To keep a model jet pointing straight, a fixed fin stands on each of its two nacelles. Everything is measured from the nose of the fin's root, on the floor of its recess.

- Recess: a symmetrical aerofoil outline for a root 96 mm long and 5 mm thick, with glue clearance included. It is about 1.8 mm deep at the front and runs out to almost nothing at the rear.
- The recess leans outward by 15°, to the left on one nacelle and to the right on the other.
- Side area above the recess: at least 3,000 mm², carried well aft.
- Height: the transport case leaves 84 mm above the recess floor, measured vertically.
- Side load: about 2.5 N at 35 m/s.
- Low mass, as it sits behind the balance point.
- 200 a year, for 100 aircraft.

I take a 57 mm fin that tapers from 96 to 27 mm. Above its 2 mm foot it has (96 + 27) / 2 x 55 = 3,380 mm² of side area. Leaning at 15°, it stands about 55 mm high, well inside the case. The tip's nose is set back 110 mm, which carries the area aft.

The 2.5 N acts about 22 mm above the recess, so the root sees only 56 N·mm. A PLA shell with a 0.4 mm skin and two upright 0.4 mm webs is enough. The section thins from 5 to 2.2 mm, and the top and the trailing part are solid because little room is left inside.

It prints standing on its root. The trailing edge leans back 41 mm over 55 mm of height, or 37° from upright, which needs no support. The section is symmetrical, so the same fin fits both nacelles.

The model, in CadQuery:

```python
"""Nacelle fin."""

import cadquery as cq

EDGE = 0.4  # half the thickness of leading and trailing edges
SKIN = 0.4
WEB = 0.4
FRAME = 0.8
NACELLE_FIN = (96, 27, 110, 57, 5, 2.2, 2)


def aerofoil(chord, thick, back=0.0, z=0.0, inset=0.0):
    """A symmetric fin section with its nose at y = -back; inset gives the room inside."""
    start, stop = (2 / chord, 0.84) if inset > 0 else (0, 1)
    steps = [start + (stop - start) * (k / 10) ** 2 for k in range(11)]

    def half(s):
        return EDGE + (thick - 2 * EDGE) * 5 * (0.2969 * s**0.5 - 0.126 * s - 0.3516 * s**2 + 0.2843 * s**3 - 0.1036 * s**4) - inset

    right, left = ([cq.Vector(side * half(s), -back - s * chord, z) for s in steps] for side in (1, -1))
    order = [float(k) for k in range(11)]
    return cq.Wire.assembleEdges(
        [
            cq.Edge.makeSpline(right, parameters=order),
            cq.Edge.makeLine(right[-1], left[-1]),
            cq.Edge.makeSpline(left[::-1], parameters=order),
            cq.Edge.makeLine(left[0], right[0]),
        ]
    )


def fin(chord, tip_chord, back, high, thick, tip_thick, foot):
    """Its origin is the nose of its root; the straight foot stands in the recess."""

    def station(z, inset=0.0):
        t = max(z - foot, 0) / (high - foot)
        return aerofoil(chord + (tip_chord - chord) * t, thick + (tip_thick - thick) * t, back * t, z, inset)

    webs = (
        cq.Workplane("XY", origin=(0, 0, foot + 3))
        .pushPoints([(0, -chord * 0.4), (0, -chord * 0.68)])
        .box(2 * thick, WEB, high - foot - 3, centered=(True, False, False))
    )
    inside = cq.Workplane(
        obj=cq.Solid.makeLoft([station(z, SKIN) for z in (FRAME, foot, high * 0.86)], True)
    ).cut(webs)
    vent = cq.Workplane("XY", origin=(0, -chord * 0.3, 0)).circle(1).extrude(1)

    return (
        cq.Workplane(obj=cq.Solid.makeLoft([station(z) for z in (0, foot, high)], True))
        .cut(inside)
        .cut(vent)
    )


result = fin(*NACELLE_FIN)
```
